An indoor towing truck drives and steers by two wheels, turning on the spot by running them against each other. Each wheel needs a tread.

1. Hub: aluminium, rim 220 mm in diameter and 60 mm wide. From each face, twelve round-bottomed notches run 22 mm along the rim. They are 3 mm deep and about 14 mm wide at the surface.
2. The axle is 125 mm above the floor.
3. Load: 713 N on the wheel while it pulls 427 N.
4. Friction on dry concrete: 0.6 or more.
5. Speed: up to 1.6 m/s.
6. The wheel arch has an inner radius of 148 mm, with rivet heads 2.4 mm high inside it. The wheel moves 10.5 mm up and down, and 5 mm fore and aft.
7. The tread must neither turn on the hub nor slide off sideways.
8. The hub's paint stands curing heat.

We need 200 a year.

Grip comes first, so the tread is natural rubber, pressed and cured directly on the hub. The friction of 0.6 is to be confirmed on the real floor.

An axle height of 125 mm over a rim radius of 110 mm leaves 15 mm of rubber. The tread covers the full 60 mm of the rim, and 9 mm remain to the arch's rivet heads when the wheel is fully up.

The rubber is bonded to the rim and also fills its 24 notches. On paint the bond would hold no better than the paint does, so the rim and its notches are masked when the hub is painted, then blasted and coated with bonding agent. The pull makes 427 × 0.125 = 53 N·m, or 485 N at the rim. If the bond failed, the lugs would share this over 24 × 22 × 3 = 1,584 mm², at about 0.3 MPa. The notches stop short of the middle, so the 16 mm of plain rim between the rows blocks sliding either way.

Both outer edges have a 6 mm radius, which spares the corners when the wheel scrubs in a turn. The mould parts in the middle of the tread.

The model, in FreeCAD:

```python
"""Tyre. Its axis is z, and the hub's two faces lie at z = 24 and z = 84."""

import FreeCAD as App
import Part
from FreeCAD import Vector

WHEEL_R = 125
WHEEL_W = 60
TYRE_T = 15
HUB_IN = 24
HUB_OUT = HUB_IN + WHEEL_W
HUB_RECESS = (57, 102, 22)  # radii, depth
TYRE_KEY_D, TYRE_KEY_DEPTH = 20, 3
TYRE_KEYS = 12


def make_wheel_hub():
    """The hub's outside, as far as it shapes the tyre."""
    hub = Part.makeCylinder(WHEEL_R - TYRE_T, WHEEL_W, Vector(0, 0, HUB_IN))
    key_x = WHEEL_R - TYRE_T - TYRE_KEY_DEPTH + TYRE_KEY_D / 2
    notches = []
    for top in (HUB_IN + HUB_RECESS[2], HUB_OUT):  # notches from both faces key the tyre against turning and against sliding off
        notch = Part.makeCylinder(TYRE_KEY_D / 2, HUB_RECESS[2], Vector(key_x, 0, top - HUB_RECESS[2]))
        for k in range(TYRE_KEYS):
            notches.append(notch.rotated(Vector(0, 0, 0), Vector(0, 0, 1), k * 360 / TYRE_KEYS))
    return hub.cut(notches)


def make_tyre():
    tyre = Part.makeCylinder(WHEEL_R, WHEEL_W, Vector(0, 0, HUB_IN))
    rims = [e for e in tyre.Edges if isinstance(e.Curve, Part.Circle)]
    tyre = tyre.makeFillet(6, rims)
    return tyre.cut(make_wheel_hub())


result = make_tyre()
Part.show(result)
```
